This pinion sits on the motor that bends the arm's wrist. It works in a crowded gear case with three wheels on one axis.

Distances run from the shoulder of the motor's shaft. The shaft is 19 mm, ends at 52 mm and has an M8 thread 28 deep. Its key is 6 mm wide and 2.5 proud. The wheel to drive has 54 teeth of module 2, stands 90 mm away and has its teeth at 48 to 61 mm. The wheels on either side of it are 112 mm across: one ends at 41 mm, the other begins at 68.

We hold all such pinions with an M8×50 screw and a 23 × 4 washer. The case's wall is at 97 mm, and the way in is 82 mm wide. Expect 8 N m, 18 at peak, at 3,940 rpm in grease. 4,000 a year.

Ninety millimetres at module 2 gives 36 teeth, 76 mm over the tips. That passes the 82 mm way in, but it would foul the outer wheels, which leave only 34 mm of radius. So the teeth fill just 48 to 62 mm, and the rest is a slim hub of 34 mm.

The standard screw sets the length. At 82 mm the screw spans 4 mm of washer and 30 of empty bore, and still has 16 mm in the shaft. Its head ends at 94 mm, 3 short of the wall.

At peak the teeth carry 18 ÷ 0.036 = 500 N, which is light for their width. The hub keeps 4.7 mm over the keyway. The keyway is 0.07 mm wider than the key, so the pinion slides on and is clamped endwise.

It is turned from 16MnCr5, hobbed, broached and case-hardened, and the bore is ground.

The part in CadQuery (millimetres):

```python
"""J5 pinion."""

import math
import cadquery as cq

LEAD = 0.5
BACKLASH = 0.08
KEY_WIDTH = 6
KEY_ROOM = 2.8
KEY_PLAY = 0.07  # DIN 6885 D10: each motor's gear slides over the key, and its end screw clamps it on the shaft's shoulder
MOTOR_SHAFT = 19
HUB_D = 34
PINION_LENGTH = 82
MODULE, COUNT = 2, 36
TEETH_START, TEETH_END = 48, 62


def polar(radius, angle):
    return radius * math.cos(math.radians(angle)), radius * math.sin(math.radians(angle))


def half_tooth(radius, module, count, pressure, backlash):
    """Half the angle that an involute tooth spans at a radius."""
    pitch, angle = module * count / 2, math.radians(pressure)
    roll = math.acos(min(pitch * math.cos(angle) / radius, 1))
    return math.degrees((math.pi * module / 2 - backlash) / (2 * pitch) + math.tan(angle) - angle - math.tan(roll) + roll)


def toothed(module, count, start, end):
    """A spur gear with a tooth on +x."""
    pitch = module * count / 2
    root = pitch - 1.25 * module
    radii = (max(pitch * math.cos(math.radians(20)), pitch - 0.9 * module), pitch, pitch + module + 0.05)
    halves = [half_tooth(r, module, count, 20, BACKLASH) for r in radii]
    foot = halves[0] + math.degrees(0.16 * module / root)
    outline = cq.Workplane("XY", origin=(0, 0, start)).moveTo(*polar(root, -foot))
    for k in range(count):
        angle = 360 * k / count
        rising, falling = ([polar(r, angle + side * h) for r, h in zip(radii, halves)] for side in (-1, 1))
        if k:
            outline = outline.lineTo(*polar(root, angle - foot))
        outline = (
            outline.lineTo(*rising[0])
            .threePointArc(rising[1], rising[2])
            .lineTo(*falling[2])
            .threePointArc(falling[1], falling[0])
            .lineTo(*polar(root, angle + foot))
        )
    return outline.close().extrude(end - start)


bore, hub, tip = MOTOR_SHAFT / 2, HUB_D / 2, MODULE * (COUNT + 2) / 2

# The closed (radius, z) section, its square outer corners chamfered.
section = [
    (bore + LEAD, 0),
    (hub - LEAD, 0),
    (hub, LEAD),
    (hub, TEETH_START),
    (tip - LEAD, TEETH_START),
    (tip, TEETH_START + LEAD),
    (tip, TEETH_END - LEAD),
    (tip - LEAD, TEETH_END),
    (hub, TEETH_END),
    (hub, PINION_LENGTH - LEAD),
    (hub - LEAD, PINION_LENGTH),
    (bore + LEAD, PINION_LENGTH),
    (bore, PINION_LENGTH - LEAD),
    (bore, LEAD),
]
blank = cq.Workplane("XZ").polyline(section).close().revolve(360, (0, 0, 0), (0, 1, 0))

tooth_gaps = (
    cq.Workplane("XY", origin=(0, 0, TEETH_START))
    .circle(tip + 1)
    .extrude(TEETH_END - TEETH_START)
    .cut(toothed(MODULE, COUNT, TEETH_START, TEETH_END))
)

keyway = cq.Workplane("XY").box(
    bore + KEY_ROOM, KEY_WIDTH + KEY_PLAY, PINION_LENGTH, centered=(False, True, False)
)

result = blank.cut(tooth_gaps).cut(keyway)
```
